Upper half of the cover over a robot's shoulder motor. Distances count outward from the upright face that it stands on, across from its middle, and up from the level seam with the lower half.

- Face: 226 mm wide at the seam, 231 at its top, and 124 mm high above the seam, with M5 threads at ±91 across, 114 up.
- Inside: motor, brake and plugs reach 165 mm out and 90 mm to each side; cables pass up to 91 mm high.
- Lower half: 457 mm long and 205 wide at the seam, straight-sided, then a round nose over the last 215 mm. Five M4 screws come up from it at (68, ±95), (272, ±94.5) and (449, 0). Fitters open them often.
- A 1 mm metal panel, 269 × 107 mm, lies on the roof from 23 mm out, with M3 screws at (100, ±45).
- 1,200 a year.

With 1,200 a year and a curved shell that needs ribs inside, injection moulding in ABS is the natural choice. The wall is 3 mm.

At the seam the shell is 458 mm long and 206 wide, so it overhangs the lower half by 0.5 to 1 mm and hides small mismatches. The roof is 104 mm up; its underside clears the highest cables by about 10 mm.

The M5 screws sit higher than the roof, so a flange 211 mm wide and 123 mm high rises at the root. It thins from 6 to 4.4 mm, which gives it draft.

Threads cut in ABS would wear with frequent opening. Instead there are five nests for bonded metal lugs, each with a drafted pad and ribs. To limit sink marks outside, the ribs are 1.2 mm thick at the top of the lug, with a draft of only 0.25° a side. It thickens them upward, to 1.2 + 2 × 60 × tan 0.25° = 1.7 mm where they run out into the flanks some 70 mm up, a little over half the wall. Ribs of 1.6 mm with 0.75° a side would end there at about 3.2 mm, which is more than the wall itself. For so little draft the core is polished along the pull. A recess 0.6 mm deep locates the roof panel.

The part in build123d (millimetres):

```python
"""Pod top."""

import functools
import math
from build123d import *

CLEAR = {3: 3.4, 4: 4.5, 5: 5.5, 6: 6.6, 8: 9}
POD_WALL = 3
POD_BLEND = POD_WALL / 2  # in the corners between walls
POD_TOP = [(0, 458, 103, 215, 2.2, -20), (24, 456, 102, 213, 2.2, -20), (42, 446, 100.5, 203, 2.2, -20), (64, 412, 98.5, 172, 2.25, -20),
           (85, 368, 95, 132, 2.35, -20), (98, 333, 86, 100, 2.5, -20), (104, 306, 68, 72, 2.7, -20)]
POD_BOTTOM = [(0, 457, 102.5, 215, 2.2, -60), (-28, 446, 100.5, 208, 2.2, -45), (-50, 423, 97.5, 196, 2.2, -4), (-62, 408, 95, 188, 2.2, 18), (-80, 384, 90, 175, 2.2, 40),
              (-110, 339, 79, 150, 2.25, 62), (-140, 278, 66, 115, 2.3, 73), (-158, 231, 56, 85, 2.4, 77), (-168, 196, 42, 58, 2.5, 81)]
POD_BEVEL = 11  # length of the tail's bevel, which lies behind the root and is cut off here
POD_FLANGE = (105.5, 123, 6)  # half width, height, thickness at the seam
POD_DRAFT = 0.75
POD_PANEL = (22, 292, 54, 34, 0.6)  # from, to, half width, corner radius, depth
POD_PANEL_SCREWS = [(100, 45), (100, -45)]
POD_TOP_SCREW = (91, 114)
POD_SCREWS = [(68, 95), (68, -95), (272, 94.5), (272, -94.5), (449, 0)]
POD_LUG, POD_RIB, POD_RIB_TOP = (8, 20, 10), 1.2, 85
POD_RIB_DRAFT = 0.25  # keeps the ribs thinner than the wall; the core is polished along the pull
DOWN = (Align.CENTER, Align.CENTER, Align.MAX)


def grid(width, height):
    return [(a * width / 2, b * height / 2) for a, b in ((1, 1), (-1, 1), (-1, -1), (1, -1))]


def both_sides(half):
    return [(x, -y, r) for x, y, r in half] + half[::-1]


def outline(corners, inset=0):
    """A face from corners (x, y, radius) that run anticlockwise, with its sides moved in by inset."""
    points, moved = [Vector(x, y) for x, y, _ in corners], []
    for k, (_, _, radius) in enumerate(corners):
        before, after = (points[k] - points[k - 1]).normalized(), (points[(k + 1) % len(points)] - points[k]).normalized()
        inward = Vector(-before.Y - after.Y, before.X + after.X) / (1 + before.dot(after))
        moved.append((points[k] + inward * inset, radius and max(radius - math.copysign(1, before.cross(after).Z) * inset, min(radius, 3))))
    with BuildSketch() as sketch:
        Polygon(*[point for point, _ in moved], align=None)
        for point, radius in moved:
            if radius:
                fillet(sketch.vertices().sort_by_distance(point)[0], radius)
    return sketch.face()


def oblong(width, height, radius, inset=0):
    return outline([(x, y, radius) for x, y in grid(width, height)], inset)


POD_TOP_SEATS = [Pos(0, side * POD_TOP_SCREW[0], POD_TOP_SCREW[1]) * Rot(0, 90, 0) for side in (1, -1)]
POD_LUG_SEATS = [Pos(x, y) * Rot(0, 0, math.copysign(90, y) if y else 0) for x, y in POD_SCREWS]


def smooth(rows, count):
    """Rows at even steps, on curves that pass through the given ones and never overshoot them."""
    steps = [math.hypot(b[0] - a[0], 0.35 * (b[1] - a[1]), b[2] - a[2]) for a, b in zip(rows, rows[1:])]
    rates = [[(v - u) / h for u, v in zip(a, b)] for a, b, h in zip(rows, rows[1:], steps)]
    slopes = [rates[0], *([2 * p * q / (p + q) if p * q > 0 else 0 for p, q in zip(a, b)] for a, b in zip(rates, rates[1:])), rates[-1]]
    out = []
    for i in range(count):
        s, k = i * sum(steps) / (count - 1), 0
        while k < len(steps) - 1 and s > steps[k]:
            s, k = s - steps[k], k + 1
        t, h = s / steps[k], steps[k]
        out.append([(1 + 2 * t) * (1 - t) ** 2 * a + t * (1 - t) ** 2 * h * p + t * t * (3 - 2 * t) * b + t * t * (t - 1) * h * q for a, b, p, q in zip(rows[k], rows[k + 1], slopes[k], slopes[k + 1])])
    return out


def inside(rows, wall):
    """The rows of the room behind a wall; it runs 2 past the seam."""
    fine, way = smooth(rows, 1500), math.copysign(1, rows[-1][0])
    out = []
    for z in [-2 * way, *(row[0] for row in rows[1:-1]), rows[-1][0] - way * wall]:
        near = [(row, math.sqrt(wall**2 - (row[0] - z) ** 2)) for row in fine if abs(row[0] - z) < wall]
        level = min(fine, key=lambda row: abs(row[0] - z))
        out.append((z, min(row[1] - d for row, d in near) if z * way > 0 else level[1] - wall, min(row[2] - d for row, d in near) if z * way > 0 else level[2] - wall + 0.1, level[3] - wall, level[4], max(row[5] + d for row, d in near)))
    return out


def waterline(z, nose, half, curve, full, tail, bevel):
    """A pod's level section: straight flanks, a full elliptical nose, and a bevelled tail."""
    start, bow = tail + bevel, nose - curve
    flank = [(start + (bow - start) * k / 6, half) for k in range(6)]
    turns = [math.radians(90 * k / 10) for k in range(11)]
    reach = [(math.sin(t) ** full + abs(math.cos(t)) ** full) ** (-1 / full) for t in turns]
    side = flank + [(bow + curve * f * math.sin(t), half * f * math.cos(t)) for t, f in zip(turns, reach)]
    points = [Vector(x, -y, z) for x, y in side[:-1]] + [Vector(x, y, z) for x, y in side[::-1]]
    back = [points[-1], Vector(tail, half - 1.6 * bevel, z), Vector(tail, 1.6 * bevel - half, z), points[0]]
    places = [0, 1.2, 2.4, 3.6, 4.8, 6] + [7.2 + k for k in range(11)]
    places += [2 * places[-1] - p for p in places[-2::-1]]
    return Wire([Edge.make_spline(points, parameters=places), *(Edge.make_line(a, b) for a, b in zip(back, back[1:]))])


@functools.cache
def pod_body(top, wall=0):
    """The outside of a pod's upper or lower half, running on past its root; with wall, the room in it."""
    rows = POD_TOP if top else POD_BOTTOM
    return Solid.make_loft([waterline(*row, POD_BEVEL) for row in smooth(inside(rows, wall) if wall else rows, 24 if top else 22)])


POD_SLOPE = math.tan(math.radians(POD_DRAFT))
POD_PANEL_SEAT = Pos(0, 0, POD_TOP[-1][0] - POD_PANEL[-1])


def pod_panel_outline(inset=0):
    start, end, wide, radius, _ = POD_PANEL
    return outline(both_sides([(start, wide, 3), (end, wide - 6, radius)]), inset)


def pod_top_skin():
    half, high, thick = POD_FLANGE
    lean = high * POD_SLOPE
    with BuildPart() as skin:
        add(pod_body(True))
        split(bisect_by=Plane.YZ)
        loft([outline(both_sides([(0, half, 0), (thick, half, 0)])), Pos(0, 0, high) * outline(both_sides([(0, half - lean, 0), (thick - lean, half - lean, 0)]))], ruled=True)
        fillet([edge for edge in skin.edges(Select.NEW) if edge.center().X > thick / 2 and edge.center().Z > 1], POD_BLEND)
        fillet(skin.edges().group_by(Axis.Z)[-1].filter_by(Axis.X), 4)
        extrude(POD_PANEL_SEAT * pod_panel_outline(), 2, mode=Mode.SUBTRACT)
    return skin.part


def pod_top_room():
    long, wide, high = POD_LUG
    # Each lug is bonded to a drafted pad, between two ribs and against the end of a third: (outward, across, length, width, draft, from, to)
    nest = [(long / 2 + 3, 0, 6, wide + 2, POD_DRAFT, 0, 50), (5, 0, 10, POD_RIB, POD_RIB_DRAFT, high, POD_RIB_TOP),
            *[(5.5, side * (wide + POD_RIB + 0.2) / 2, 11, POD_RIB, POD_RIB_DRAFT, 0, POD_RIB_TOP) for side in (1, -1)]]
    with BuildPart() as ribs:
        for x, y, length, width, draft, *levels in nest:
            loft([Pos(x, y, z) * oblong(length, width, 0, (high - z) * math.tan(math.radians(draft))) for z in levels], ruled=True)
    with BuildPart() as room:
        add(pod_body(True, POD_WALL))
        add([seat * ribs.part for seat in POD_LUG_SEATS], mode=Mode.SUBTRACT)
        with Locations(*[POD_PANEL_SEAT * Pos(x, y) for x, y in POD_PANEL_SCREWS]):
            Cylinder(CLEAR[3] / 2, POD_WALL, align=DOWN)
    return room.part


with BuildPart() as shell:
    add(pod_top_skin())
    add(pod_top_room(), mode=Mode.SUBTRACT)
    with Locations(*POD_TOP_SEATS):
        Cylinder(CLEAR[5] / 2, 12, mode=Mode.SUBTRACT)

result = shell.part
```
